A robot's forearm rolls half a turn either way from zero. At both ends of that travel, and not at zero, a tab on it lines up with a fixed mark on the elbow. The mark shows a fitter by eye where the roll axis stands. This part is the mark.

- It stands on a machined boss, 26 mm wide, with an M5 thread midway across that width and 11 mm from the edge that faces away from the roll axis. The roll axis runs parallel to that thread, 110 mm away.
- The tab is 19 mm wide. Its tip sweeps a radius of 103.3 mm, and begins 13 mm out from the boss's face.
- The mark must reach far enough out to overlap the tab, and never touch it.
- It carries no load but an occasional knock.
- The castings round it are bright yellow.
- 300 a year.

The mark has to be broad where it is knocked and slim where the tab goes by. That makes a stepped pin. Its foot is 22 mm across and 10 mm high, which seats fully on the boss, just reaching its nearest edge, and ends 3 mm before the tab's path.

Above it a nose, 10 mm across, runs on to 16 mm, so it overlaps the tab by 3 mm. The nose's near side is 110 − 5 = 105 mm from the roll axis, which leaves 1.7 mm to the tab's tip. A nose as wide as the foot would be struck.

A 5.5 mm hole runs through for one M5 cap screw, whose head is narrower than the nose and so clears the tab too. The pin is turned from C45 bar, parted off and blackened, to stand out from the yellow.

The part in FreeCAD (millimetres):

```python
"""Zero pin."""

import FreeCAD as App
import Part
from FreeCAD import Vector

LEAD = 0.6  # lead-in chamfer
CLEARANCE = {3: 3.4, 4: 4.5, 5: 5.5, 6: 6.6, 8: 9, 10: 11, 12: 13.5, 16: 18}


def spun(*points):
    """A half section (radius, z), turned about z."""
    corners = [Vector(r, 0, z) for r, z in points]
    face = Part.Face(Part.makePolygon(corners + corners[:1]))
    return face.revolve(Vector(0, 0, 0), Vector(0, 0, 1), 360)


head, shank, bore = 22 / 2, 10 / 2, CLEARANCE[5] / 2
shoulder, top = 10, 16
bore_lead = 0.3

result = spun(
    (head - LEAD, 0),
    (head, LEAD),
    (head, shoulder - LEAD),
    (head - LEAD, shoulder),
    (shank, shoulder),
    (shank, top - LEAD),
    (shank - LEAD, top),
    (bore + bore_lead, top),
    (bore, top - bore_lead),
    (bore, bore_lead),
    (bore + bore_lead, 0),
)
Part.show(result)
```
